This part holds the travel motor under the carriage of a rail-guided robot, so that its pinion can be swung into mesh with a rack and then locked. Datum: the motor's axis, at the underside of the carriage plate; x points to the rack, y along the track.

- Motor: 60 mm square, shaft down, mounting face 55 below the datum; pilot Ø50, four M5 threads on Ø70 at 45°. It stands up through a notch in the plate that ends at x = 32.
- Pivot: an upright Ø16 pin at x = 37, y = −85, in a clevis that is open from 6.9 to 64 below the datum and back to x = 57.
- Plate: 15 thick, with four Ø7 holes at x = 38, y = ±24 and ±46.
- The track's top lies 73 below the datum.

The pinion brings 1,180 N along y and 430 N along x, 96 below the datum. Dust and spatter. 200 a year.

The bracket has to carry the motor, turn about the pin and clamp up under the plate, so it becomes an angle with a hub. I mill it from a block of 6061-T6: pivot bore and motor bore must be parallel, and square to the top face.

The foot is 9 mm thick and ends 64 below the plate, 9 clear of the track. It has a Ø50 bore for the pilot and four 5.5 holes, so the motor is screwed on from below. The upright wall is 10 mm thick and stands 3 mm clear of the motor. The hub is Ø38 round the 16 mm bore and 57 tall, which fills the clevis.

Four M5 threads in the wall's top, 13.6 deep, take screws through the plate's wide holes. Those holes leave 1 mm each way. Along the track the farthest screw is 131 mm from the pin and the pinion 85 mm, so the pinion can move 0.65 mm each way to set the mesh. The drive's moment is 1,180 N × 0.096 m = 113 N m. Over the 92 mm between the outer screws that is 1.2 kN. The 430 N across adds 41 N m over half the wall's 10 mm, or 8.3 kN on four screws. Both stay within the M5s' preload.

The part in CadQuery (millimetres):

```python
"""Drive bracket. The brief's datum, on the motor's axis at the plate's underside, lies here at x = -338, y = 0, z = -15."""

import math
import cadquery as cq

PITCH = {3: 0.5, 4: 0.7, 5: 0.8, 6: 1, 8: 1.25, 10: 1.5, 12: 1.75, 16: 2}  # ISO 261 coarse
CLEARANCE = {3: 3.4, 4: 4.5, 5: 5.5, 6: 6.6, 8: 9, 10: 11, 16: 17.5}  # ISO 273 medium
LEAD_IN = 0.5


def polar(r, angle, centre=(0, 0)):
    return (centre[0] + r * math.cos(math.radians(angle)), centre[1] + r * math.sin(math.radians(angle)))


TRACK_X, GAUGE = 15, 500
RAIL_X = (TRACK_X - GAUGE / 2, TRACK_X + GAUGE / 2)
RACK_TIP = -76
PLATE = (700, 700, 15)
GEAR_MODULE, GEAR_TEETH = 2, 29
DRIVE_X = RAIL_X[0] + RACK_TIP + GEAR_MODULE - GEAR_MODULE * GEAR_TEETH / 2
DRIVE_PILOT = 50
NOTCH = (-306, 34)  # how far the motor's notch reaches, and its half width
BRACKET_X, BRACKET_Y, BRACKET_Z = (-377, -305, -295), 55, (-79, -70)
PIVOT, PIVOT_D, HUB_D, HUB_TOP = (-301, -85), 16, 38, -22
MESH_WASHER = (5.3, 13, 3)
MESH_D, MESH_LENGTH = 5, 30
MESH_POINTS = [(-300, y) for y in (-46, -24, 24, 46)]
MESH_THREAD = MESH_LENGTH + 2 * PITCH[MESH_D] - MESH_WASHER[2] - PLATE[2]  # depth below the plate
MESH_DRILL = MESH_THREAD + 2 * PITCH[MESH_D]
DRIVE_D, DRIVE_RING = 5, 70


def bracket_wall():
    """The wall and the pivot's hub, seen from above."""
    height = HUB_TOP - BRACKET_Z[0]
    base = cq.Workplane("XY", origin=(0, 0, BRACKET_Z[0]))
    hub = base.moveTo(*PIVOT).circle(HUB_D / 2).extrude(height)
    corners = cq.selectors.BoxSelector(
        (BRACKET_X[1] - 1, PIVOT[1] + 10, BRACKET_Z[0]),
        (BRACKET_X[2] + 1, PIVOT[1] + HUB_D / 2, HUB_TOP),
    )
    return (
        cq.Workplane("XY", origin=(0, 0, BRACKET_Z[0]))
        .moveTo(BRACKET_X[1], PIVOT[1])
        .lineTo(BRACKET_X[2], PIVOT[1])
        .lineTo(BRACKET_X[2], BRACKET_Y)
        .lineTo(BRACKET_X[1], BRACKET_Y)
        .close()
        .extrude(height)
        .union(hub)
        .edges("|Z")
        .edges(corners)
        .fillet(8.5)
    )


def bracket_foot():
    return (
        cq.Workplane("XY", origin=(0, 0, BRACKET_Z[0]))
        .polyline([
            (BRACKET_X[2], BRACKET_Y),
            (BRACKET_X[1], BRACKET_Y),
            (BRACKET_X[0], NOTCH[1]),
            (BRACKET_X[0], -NOTCH[1]),
            polar(HUB_D / 2, 226, PIVOT),
            (BRACKET_X[2], PIVOT[1]),
        ])
        .close()
        .extrude(BRACKET_Z[1] - BRACKET_Z[0])
    )


wall_top = (
    cq.Workplane("XY", origin=(0, 0, HUB_TOP))
    .center((BRACKET_X[1] + BRACKET_X[2]) / 2, 0)
    .rect(BRACKET_X[2] - BRACKET_X[1], 2 * BRACKET_Y)
    .extrude(-PLATE[2] - HUB_TOP)
)

bracket = bracket_foot().union(bracket_wall()).union(wall_top)

# Pivot bore and motor pilot, each with a lead-in chamfer
bracket = (
    bracket.copyWorkplane(cq.Workplane("XY", origin=(0, 0, HUB_TOP)))
    .pushPoints([PIVOT])
    .cskHole(PIVOT_D, PIVOT_D + 2 * LEAD_IN, 90)
)
bracket = (
    bracket.copyWorkplane(cq.Workplane("XY", origin=(DRIVE_X, 0, BRACKET_Z[1])))
    .pushPoints([(0, 0)])
    .cskHole(DRIVE_PILOT, DRIVE_PILOT + 2 * LEAD_IN, 90)
)

# Motor screws
bracket = (
    bracket.copyWorkplane(cq.Workplane("XY", origin=(DRIVE_X, 0, BRACKET_Z[1])))
    .polarArray(DRIVE_RING / 2, 45, 360, 4)
    .hole(CLEARANCE[DRIVE_D])
)

# Tapped holes for the mesh screws
bracket = (
    bracket.copyWorkplane(cq.Workplane("XY", origin=(0, 0, -PLATE[2])))
    .pushPoints(MESH_POINTS)
    .hole(MESH_D - PITCH[MESH_D], MESH_DRILL)
)
bracket = (
    bracket.copyWorkplane(cq.Workplane("XY", origin=(0, 0, -PLATE[2])))
    .pushPoints(MESH_POINTS)
    .hole(MESH_D, MESH_THREAD)
)

result = bracket
```
